- Carries a cleaver's disc blade, sets its height and holds up the breaking anvil until the cut is made.
- Datum, mm: pivot axis; x forward, z up, y from the carriage's seat.
- Pivot: shoulder screw 2.97 × 2.03, head 5; end play 0.1–0.2.
- Blade 20 × 2, bore 4: centre x 16, z 3.45, mid-plane y 3.3; M2.5 screw, 6 mm washer.
- Height screw M3 pushes up at x 29, z −3.3. A 3 mm spring pushes up at x −6, z −0.4. Both at y 1.
- Lock screw M2.5: x 29, z 0. The rim must move 0.4 either way.
- Anvil finger, x 2.8–5.7, y 0–1.7, presses down with 0.6 N at z 12.2. The carriage runs 14.5 toward −x; at 13.8 the finger must drop 1.4.
- Dry; 20,000 a year.

Blade seat, pivot and cam share one piece, so the anvil's drop is tied to the blade's travel. It is metal injection moulded in 16MnCr5 and case-hardened, since the finger rubs on it dry. Back, post and blade shoulder are ground.

- The plate is 2 mm thick. Its cam edge ends at x 16.6, which is 2.8 + 13.8; beyond it the edge falls far enough for the finger's drop.
- The blade sits on a 3.98 mm post against a shoulder raised 0.3 mm, which keeps it off the plate. The post ends 0.2 mm short of the blade's face, so the washer clamps the blade.
- The lock screw's slot allows 0.8 mm either way. At the blade that is 0.8 × 16/29 = 0.44 mm.
- A heel behind the pivot takes the spring, which keeps the front on the height screw.
- A 0.15 mm recess under the pivot's head brings end play to 0.18 mm.

The model, in CadQuery:

```python
"""Blade bracket, drawn in the whole cleaver's coordinates: the brief's datum lies at x 29, y -3.3, z 13.6."""

import cadquery as cq

FIBRE_Z = 27
CAM_Z = 25.8
CAM_X = (31.5, 45.6)
SHOULDER_D = 3
RAIL_Y = -14
BLOCK_H = 6
CARRIAGE_Y = (RAIL_Y + BLOCK_H, -3.3)
BLADE_X = 45
BLADE_D = 20
BLADE_BORE = 4
BLADE_T = 2
BLADE_Z = FIBRE_Z + 0.05 - BLADE_D / 2
BRACKET_T, BRACKET_Z, PIVOT_X, SETTING_X, BRACKET_SCREW_Z, SETTING = 2, 10.3, 29, 58, 13.6, 0.8
PIVOT_PLAY = 0.15
HEEL_X = 23
HEEL_Z = 13.2

POST_D, POST_END = BLADE_BORE - 0.02, BLADE_T / 2 - 0.2
BLADE_SCREW_D = 2.5


def bracket_blank():
    """Carries the blade and pivots to set its height; its top edge is the cam that holds the anvil up."""
    back, face = CARRIAGE_Y[1], CARRIAGE_Y[1] + BRACKET_T
    corners = [(26, BRACKET_Z, 2), (61, BRACKET_Z, 0.5), (61, 17, 2), (49, 21, 3), (CAM_X[1], 21, 1), (CAM_X[1], CAM_Z, 0.3),
               (CAM_X[0], CAM_Z, 0.5), (CAM_X[0], 17, 1), (HEEL_X - 2, HEEL_Z + 2.5, 0.5), (HEEL_X - 2, HEEL_Z, 0.3), (26, HEEL_Z, 0.5)]

    bracket = cq.Workplane("XZ", origin=(0, back, 0)).polyline([c[:2] for c in corners]).close().extrude(-BRACKET_T)
    for x, z, radius in corners:
        bracket = bracket.edges(cq.selectors.NearestToPointSelector((x, (back + face) / 2, z))).fillet(radius)

    return (
        bracket
        .copyWorkplane(cq.Workplane("XZ", origin=(0, back, 0)))
        .pushPoints([(BLADE_X, BLADE_Z)]).circle(7.5 / 2).extrude(back + BLADE_T / 2)
        .pushPoints([(BLADE_X, BLADE_Z)]).circle(POST_D / 2).extrude(back - POST_END)
        .pushPoints([(SETTING_X, BRACKET_SCREW_Z)]).slot2D(2.55 + 2 * SETTING, 2.9, 90).cutThruAll()
        .copyWorkplane(cq.Workplane("XZ", origin=(0, face, 0)))
        .pushPoints([(PIVOT_X, BRACKET_SCREW_Z)]).circle(5.4 / 2).cutBlind(PIVOT_PLAY)  # keeps it free under the pivot screw's head
    )


result = (
    bracket_blank()
    .copyWorkplane(cq.Workplane("XZ", origin=(0, CARRIAGE_Y[1], 0)))
    .pushPoints([(BLADE_X, BLADE_Z)]).hole(BLADE_SCREW_D)
    .pushPoints([(PIVOT_X, BRACKET_SCREW_Z)]).hole(SHOULDER_D)
)
```
